Design the body of a servo motor: it holds stator and front bearing, and bolts the drive to its machine. We need 5,000 a year. Measure rearwards from the flange face, on the shaft axis.

- Machine: 70 mm square face, 60 mm register 2.5 mm deep, M5 screws on the diagonals, on 75 or 82 mm circles.
- Bearing: 40 × 12 mm, front face at 3 mm, kept by a 54 mm plate, 1.5 mm thick, with three M3 screws on a 46 mm circle.
- Stator: steel, 63.09 mm diameter, from 32 to 128 mm; winding ends 59.6 mm across reach forward to 25 mm.
- Rear shield at 152 mm: 63 mm spigot, 5 mm long; four M3 screws at ±18.5, ±30.5 mm.
- Four M4 screws at ±27.5 mm, driven from the front, pull the electronics on.
- Earth: M4 on top, at 5.5 mm.

Loads: 8.6 N m; at the bearing 185 N radial and 211 N rearward. It warms by 80 K. Stay inside the 70 mm square.

The stator leaves only 3.5 mm to the flats of the square, and at 5,000 a year a die casting in A380 gives that wall cheaply and carries the heat off.

The bore is turned to 63.00 mm, so the stator is shrunk in with 0.09 mm. At 80 K the aluminium outgrows the steel by about 0.05 mm, which leaves some grip. A step at 32 mm stops the stator.

Four slides cut the corners back to a round barrel with a 3.3 mm wall. That frees a path for the M4 screws, which pull on 7 mm ears at the rear. The flange has slots 5.5 mm wide that take both bolt circles. The casting shrinks onto the slides between the flange's back and the ears' fronts, and square faces would bind there; so both lean by 1°, which adds up to 0.26 mm of metal toward the barrel. The screws' seats are milled flat, back to 8.5 and 7 mm. For that both faces are cast another 0.5 mm thick: the draft alone would leave only 0.04 mm to mill under the outer edge of a screw's head on the 82 mm circle. A 4 mm end mill reaches the seats from the side, over each corner.

The bearing sits in a hub with about 4.5 mm of wall, against a shoulder that takes the rearward push. The core runs on round this hub, which avoids a thick front end, and leaves three bosses for the plate's screws and a rib under the earth thread.

The part in CadQuery (millimetres):

```python
"""Motor housing. z runs rearwards from the flange face, on the shaft axis, and +y is the product's top; UP below thus points to the rear."""

import math
import cadquery as cq

FLANGE, FLANGE_T, FLANGE_CORNER = 70, 8.5, 3
COLLAR_D, COLLAR_H = 60, 2.5
BOLT_D, BOLT_CIRCLES, BOLT_CHAMFER = 5.5, (75, 82), 0.3
LAND, LAND_AT_FLANGE, FLARE_END = 44, 39, 29  # the flats between the corner reliefs
RELIEF_R, RELIEF_R_AT_FLANGE, BARREL_D, BARREL_BLEND = 9, 13, 69.6, 3
MOTOR_L, EAR_T = 152, 7
SLIDE_DRAFT, BOLT_SEAT_D, TIE_SEAT_D = 1, 9.2, 7.8  # the seats take the heads of M5 and M4 socket screws
TIE_AT, SHIELD_SCREW_AT = 27.5, (18.5, 30.5)
RECESS_D, RETAINER_CIRCLE, RETAINER_ANGLES = 55, 46, (30, 150, 270)
RETAINER_BOSS_D, RETAINER_BOSS_END = 8, 14
SHOULDER_D, HUB_END, MOAT_X, MOAT_R, FLANGE_DIMPLE = 35, 18, 6, 29.8, (30, 17)
SHIELD_THREAD, RETAINER_THREAD = 8, 7.5
EARTH_X = 5.5
EARTH_DEPTH = 6
STOCK = 0.5  # on cast faces that are machined
CORE_X = 32
STATOR_D = 63
FRONT_BEARING, FRONT_BEARING_X = (17, 24.4, 40, 12), 3  # 6203: bore, inner ring, outside, width
PITCH = {2.5: 0.45, 3: 0.5, 4: 0.7, 5: 0.8}
CLEAR = {2.5: 2.9, 3: 3.4, 4: 4.5}
UP = (0, 0, 1)
DOWN = (0, 0, -1)
RIGHT = (0, 1, 0)


def outline(points):
    """A closed outline; a third number gives that corner a radius."""
    sketch = cq.Sketch().polygon([p[:2] for p in points] + [points[0][:2]])
    for p in points:
        if len(p) > 2 and p[2]:
            corner = cq.selectors.NearestToPointSelector((p[0], p[1], 0))
            sketch = sketch.reset().vertices(corner).fillet(p[2])
    return sketch.reset()


def turned(points):
    """The profile (r, z) revolved about z."""
    return cq.Workplane("XZ").placeSketch(outline(points)).revolve(360, (0, 0, 0), (0, 1, 0))


def tap_depths(d, thread):
    """Core diameter and drilled depth under a blind thread."""
    return round(d - PITCH[d], 2 if d < 3 else 1), thread + 2 * PITCH[d]


def tapped(d, thread, points, way):
    """Blind tapped holes with the drill's point; their mouths lie at the points and face that way."""
    core, depth = tap_depths(d, thread)
    hole = turned([(0, 1), (d / 2, 1), (d / 2, -thread), (core / 2, -thread), (core / 2, -depth),
                   (0, -depth - core / 2 * math.tan(math.radians(20)))]).val()
    return cq.Workplane().newObject([hole.moved(cq.Location(cq.Plane(p, None, way))) for p in points])


def polar(r, angle):
    return r * math.cos(math.radians(angle)), r * math.sin(math.radians(angle))


def corners(u, v):
    return [(u, v), (-u, v), (-u, -v), (u, -v)]


def corner_slots(z, r0, r1, width):
    """A slot on each diagonal, its ends centred at the radii r0 and r1."""
    return (
        cq.Workplane(origin=(0, 0, z))
        .polarArray((r0 + r1) / 2, 45, 360, 4)
        .slot2D(r1 - r0 + width, width)
    )


def corner_relief(land, radius):
    a, far, lean = land / 2, FLANGE / 2 + 5, 0.6
    return outline([(a, a, radius), (far, a - lean), (far, far), (a - lean, far)])


def barrel_relief():
    """Behind the flare, the stator's round barrel shows in the floor of the relief."""
    r = BARREL_D / 2
    return (
        corner_relief(LAND, 0)
        .circle(r, mode="s")
        .reset()
        .vertices(cq.selectors.BoxSelector((0, 0, -1), (r, r, 1)))
        .fillet(BARREL_BLEND)
        .reset()
    )


def slide_room():
    """What a corner's slide may fill: its ends lean by the draft, and leave stock for the screws' seats."""
    corner, lean = (FLANGE - FLANGE_CORNER) / math.sqrt(2), math.tan(math.radians(SLIDE_DRAFT))
    front, rear, out = FLANGE_T + STOCK, MOTOR_L - EAR_T - STOCK, FLANGE - corner
    side = [(0, front + corner * lean), (FLANGE, front - out * lean), (FLANGE, rear + out * lean), (0, rear - corner * lean)]
    return cq.Workplane("XZ").polyline(side).close().extrude(FLANGE, both=True).rotate((0, 0, 0), (0, 0, 1), 45)


def motor_core():
    """The stator's room as cast: it runs on round the bearing hub, but for a rib under the earth point and the bosses of the retainer's screws."""
    room = turned([(0, HUB_END), (24.2, HUB_END, 1), (24.8, MOAT_X, 1.5), (MOAT_R, MOAT_X, 1.5),
                   (STATOR_D / 2 - 0.3, MOTOR_L + 3), (0, MOTOR_L + 3)])
    floor = cq.Workplane(origin=(0, 0, MOAT_X - 1))
    rib = (
        floor.center(0, (SHOULDER_D + FLANGE) / 4)
        .rect(7, (FLANGE - SHOULDER_D) / 2)
        .extrude(FLANGE_T + 0.5 - (MOAT_X - 1), taper=3)
    )
    bosses = (
        cq.Workplane(origin=(0, 0, MOAT_X - 1))
        .pushPoints([polar(RETAINER_CIRCLE / 2, a) for a in RETAINER_ANGLES])
        .circle(RETAINER_BOSS_D / 2)
        .extrude(RETAINER_BOSS_END - (MOAT_X - 1), taper=3)
    )
    return room.cut(rib).cut(bosses)


MOTOR_FRONT = [(SHOULDER_D / 2, FRONT_BEARING_X + FRONT_BEARING[3]), (FRONT_BEARING[2] / 2, FRONT_BEARING_X + FRONT_BEARING[3]),
               (FRONT_BEARING[2] / 2, FRONT_BEARING_X + 0.5), (FRONT_BEARING[2] / 2 + 0.5, FRONT_BEARING_X), (RECESS_D / 2, FRONT_BEARING_X),
               (RECESS_D / 2, -5)]
MOTOR_BORE = [(STATOR_D / 2, CORE_X), (STATOR_D / 2, MOTOR_L - 1), (STATOR_D / 2 + 0.5, MOTOR_L)]

# the outside: a square bar with a collar, relieved at the corners
collar = cq.Workplane().circle(COLLAR_D / 2).extrude(-COLLAR_H).faces("<Z").edges().chamfer(0.5)
part = cq.Workplane().rect(FLANGE, FLANGE).extrude(MOTOR_L).edges("|Z").chamfer(FLANGE_CORNER).union(collar)

flare = (
    cq.Workplane(origin=(0, 0, FLANGE_T))
    .placeSketch(
        corner_relief(LAND_AT_FLANGE, RELIEF_R_AT_FLANGE),
        corner_relief(LAND, RELIEF_R).moved(cq.Location((0, 0, FLARE_END - FLANGE_T))),
    )
    .loft(ruled=True)
)
barrel = cq.Workplane(origin=(0, 0, FLARE_END)).placeSketch(barrel_relief()).extrude(MOTOR_L - EAR_T - FLARE_END)
relief = flare.union(barrel).intersect(slide_room())
for angle in range(0, 360, 90):
    part = part.cut(relief.rotate((0, 0, 0), (0, 0, 1), angle))

# the stator's room, the bearing's seat and the bore
part = part.cut(motor_core())
part = part.cut(turned([(0, HUB_END + 1), (SHOULDER_D / 2, HUB_END + 1), *MOTOR_FRONT, (0, -5)]))
part = part.cut(turned([(0, CORE_X), *MOTOR_BORE, (0, MOTOR_L)]))

# cored dimples in the flange, with rounded floors
dimples = (
    cq.Workplane(origin=(0, 0, -STOCK))
    .pushPoints(corners(*FLANGE_DIMPLE) + corners(*FLANGE_DIMPLE[::-1]))
    .circle(4.5 / 2)
    .extrude(FLANGE_T - 3.5 + STOCK, taper=5)
    .faces(">Z")
    .edges()
    .fillet(0.8)
)
part = part.cut(dimples)

# the screws' seats, milled from the side; they run out at the corner
part = part.cut(corner_slots(FLANGE_T, BOLT_CIRCLES[0] / 2, FLANGE, BOLT_SEAT_D).extrude(2 * STOCK))
part = part.cut(corner_slots(MOTOR_L - EAR_T, math.hypot(TIE_AT, TIE_AT), FLANGE, TIE_SEAT_D).extrude(-2 * STOCK))

# slots for the flange's bolts, and holes for the tie screws
ends = [d / 2 for d in BOLT_CIRCLES]
part = part.cut(corner_slots(0, *ends, BOLT_D).extrude(FLANGE_T))
part = part.cut(corner_slots(0, *ends, BOLT_D + 2 * BOLT_CHAMFER).extrude(2 * BOLT_CHAMFER, taper=45))
part = part.cut(
    cq.Workplane(origin=(0, 0, MOTOR_L)).pushPoints(corners(TIE_AT, TIE_AT)).circle(CLEAR[4] / 2).extrude(-EAR_T)
)

# threads for the shield, the bearing's retainer and the earth screw
part = part.cut(tapped(3, SHIELD_THREAD, [(*p, MOTOR_L) for p in corners(*SHIELD_SCREW_AT)], UP))
part = part.cut(tapped(3, RETAINER_THREAD, [(*polar(RETAINER_CIRCLE / 2, a), FRONT_BEARING_X) for a in RETAINER_ANGLES], DOWN))
part = part.cut(tapped(4, EARTH_DEPTH, [(0, FLANGE / 2, EARTH_X)], RIGHT))

result = part
```
